Coolant must stay out of a balancer barrel whose lid has a 90 mm hole in its middle and four open M12 threads around it on a 75 mm radius; the cap that covers them is the subject here. The lid is flat, 9.53 mm thick, and offers four M6 threads on a 104 mm radius at 45°. They go right through it into the barrel, and their screws are set with a threadlocker that also seals the thread. A 60 mm rod moves 267 mm in and out of the barrel, so the air it displaces has to breathe through a bought membrane vent with an M12x1.5 thread 9 mm long and a 17 mm hexagon, mounted on the axis. There is no other load. The cap comes off when the balancer is serviced. 800 a year.

The rod displaces π/4 × 60² × 267 mm³, about 0.75 litre a stroke. A fast stroke takes about a second, too short for the vent's small membrane to pass it all, but the barrel holds some 35 litres of air, so the pressure changes by only 0.75 / 35, about 2% or 2 kPa. That is some 50 N on the cap, so little pressure acts on it. It is a round part with a groove and one central thread, turned from aluminium 6061-T6 and painted.

An O-ring groove of 176 mm inner diameter encloses both the hole and the jacking threads, which end 81 mm from the axis. The flange is 232 mm across and 8 mm thick, so the M6 screws stand outside the seal. Their threads lead through the lid into the barrel, so there the threadlocker alone keeps the coolant out, and it must be renewed each time the cap has been off.

Inside, a recess 120 mm wide and 12 mm deep leaves a 6 mm top. In the middle a boss rises to 23 mm, which gives the vent 11 mm of thread and a flat face 40 mm across.

The part in CadQuery (millimetres):

```python
"""Balancer cap."""

import cadquery as cq

GROOVE_DEPTH, GROOVE_WIDTH = 2.4, 4  # O-rings are squeezed by a fifth
CLEARANCE = {3: 3.4, 4: 4.5, 5: 5.5, 6: 6.6, 8: 9, 10: 11, 12: 13.5, 16: 17.5, 20: 21}

CAP_GROOVE = 176
CAP_TOP = 23
BALANCER_CAP = [
    (116, 0), (116, 7), (115, 8), (90, 8), (62, 18), (24, 18), (20, CAP_TOP),
    (0, CAP_TOP), (0, 12), (60, 12), (60, 0),
]
VENT_THREAD = 12

result = (
    cq.Workplane("XZ")
    .polyline(BALANCER_CAP)
    .close()
    .revolve(360, (0, 0), (0, 1))
    .faces("<Z")
    .workplane(origin=(0, 0, 0))
    .circle(CAP_GROOVE / 2 + GROOVE_WIDTH)
    .circle(CAP_GROOVE / 2)
    .cutBlind(-GROOVE_DEPTH)
    .faces(">Z")
    .workplane(origin=(0, 0, CAP_TOP))
    .hole(VENT_THREAD)
    .faces(">Z")
    .workplane(origin=(0, 0, CAP_TOP))
    .polarArray(104, 45, 360, 4)
    .hole(CLEARANCE[6])
)
```
